A floor-standing feeder has a square housing with four upright posts. Horizontal members join them at top and bottom on all four sides, and this is one of those members.

- Clear distance between neighbouring posts: 460 mm.
- Posts: 40 × 40 mm, with a slot down the middle of each face that holds the head of an M8 screw. The screw points out of the slot at the member's end, and a key reaches it through the post.
- Outer faces lie flush with the posts.
- Panels, hinges and stops are fixed to it with M4 and M5 hardware at places that differ from side to side, some of them chosen late.
- Load: a person leaning on the middle with 300 N.
- Indoors, some oil, steady light vibration.
- 160 a year.

One piece has to serve all eight places, with fixings wherever a side needs them. A slotted aluminium profile does that without a single cross hole: 40 × 40 mm to match the posts, with an 8 mm slot in every face for sliding nuts and panel blocks.

It is sawn to 460 mm, the distance between the posts. The core is tapped M8 at both ends, 22 mm deep, and takes the screw that waits in each post's slot. Sawing and tapping are the only operations, and both ends are the same, so it can't be fitted the wrong way round.

Leaning on it gives 300 × 460 / 4 = 34,500 N mm. With a second moment of about 12 cm⁴ that is 6 MPa and under 0.1 mm of sag. Anodising keeps the surface clean where hands and oil reach it.

CAD program (build123d, mm):

```python
"""Cabinet rail."""

import math
from collections import namedtuple
from functools import cache
from build123d import *

PITCH = {3: 0.5, 4: 0.7, 5: 0.8, 6: 1, 8: 1.25, 16: 2}
TAP_DRILL = {3: 2.5, 4: 3.3, 5: 4.2, 6: 5, 8: 6.8, 16: 14}
DRILL_POINT = 118
FACES = {"+X": (1, 0, 0), "-X": (-1, 0, 0), "+Y": (0, 1, 0), "-Y": (0, -1, 0), "+Z": (0, 0, 1), "-Z": (0, 0, -1)}
Bore = namedtuple("Bore", "at out d depth blind thread thread_depth pitch seat seat_depth sink reamed", defaults=(False, 0, 0, 0, 0, 0, 0, False))


def bores(face, level, points, d, depth, **more):
    """Holes in the face that looks toward `face` and lies at `level`; points give the other two coordinates, in x, y, z order."""
    k = "XYZ".index(face[1])
    return [Bore((*p[:k], level, *p[k:]), FACES[face], d, depth, **more) for p in points]


def tapped_through(face, level, points, m, depth):
    return bores(face, level, points, TAP_DRILL[m], depth, thread=m, thread_depth=depth, pitch=PITCH[m])


CABINET = 540
PROFILE, PROFILE_R, PROFILE_CORE = 40, 1.5, TAP_DRILL[8]  # 40 x 40 profile with slot 8
SLOT, SLOT_LIP, SLOT_ROOM, SLOT_SHOULDER, SLOT_DEEP = 8.2, 4.5, 20, 8, 12.5
PROFILE_VOID, PROFILE_VOID_AT = 5, 15
INNER = CABINET / 2 - PROFILE
CABINET_RAIL_L = 2 * INNER
CABINET_RAIL_HOLES = tapped_through("+X", INNER, [(0, 0)], 8, 22) + tapped_through("-X", -INNER, [(0, 0)], 8, 22)


def mouth(hole):
    return Location(Plane(hole.at, z_dir=hole.out))


@cache
def bore_shape(hole):
    r, side = (hole.thread or hole.d) / 2, []
    if hole.seat:
        side += [(hole.seat / 2, 0), (hole.seat / 2, -hole.seat_depth), (r, -hole.seat_depth)]
    else:
        side += [(hole.sink / 2, 0), (r, r - hole.sink / 2)] if hole.sink else [(r, 0)]
    if hole.thread and hole.blind:
        side += [(r, -hole.thread_depth), (hole.d / 2, -hole.thread_depth)]
        r = hole.d / 2
    point = r / math.tan(math.radians(DRILL_POINT / 2)) if hole.blind else 0
    points = dict.fromkeys([(0, 0), *side, (r, -hole.depth), (0, -hole.depth - point)])
    return Solid.revolve(Face(Wire.make_polygon([(x, 0, z) for x, z in points])), 360, Axis.Z)


def drill(holes):
    """Cuts a table of holes from the piece that is being built."""
    for size in sorted({h.d for h in holes}):
        add([bore_shape(h._replace(at=0, out=0)).moved(mouth(h)) for h in holes if h.d == size], mode=Mode.SUBTRACT)


def profile_section():
    face, room = PROFILE / 2, SLOT_ROOM / 2
    half = [(face, SLOT / 2), (face - SLOT_LIP, SLOT / 2), (face - SLOT_LIP, room), (face - SLOT_SHOULDER, room),
            (face - SLOT_DEEP, room - SLOT_DEEP + SLOT_SHOULDER)]
    with BuildSketch() as section:
        RectangleRounded(PROFILE, PROFILE, PROFILE_R)
        with PolarLocations(0, 4):
            Polygon(*half, *[(x, -y) for x, y in half[::-1]], align=None, mode=Mode.SUBTRACT)
        with GridLocations(2 * PROFILE_VOID_AT, 2 * PROFILE_VOID_AT, 2, 2):
            Rectangle(PROFILE_VOID, PROFILE_VOID, mode=Mode.SUBTRACT)
        Circle(PROFILE_CORE / 2, mode=Mode.SUBTRACT)
    return section.sketch


with BuildPart() as rail:
    extrude(Plane.YZ * profile_section(), CABINET_RAIL_L / 2, both=True)
    drill(CABINET_RAIL_HOLES)

result = rail.part
```
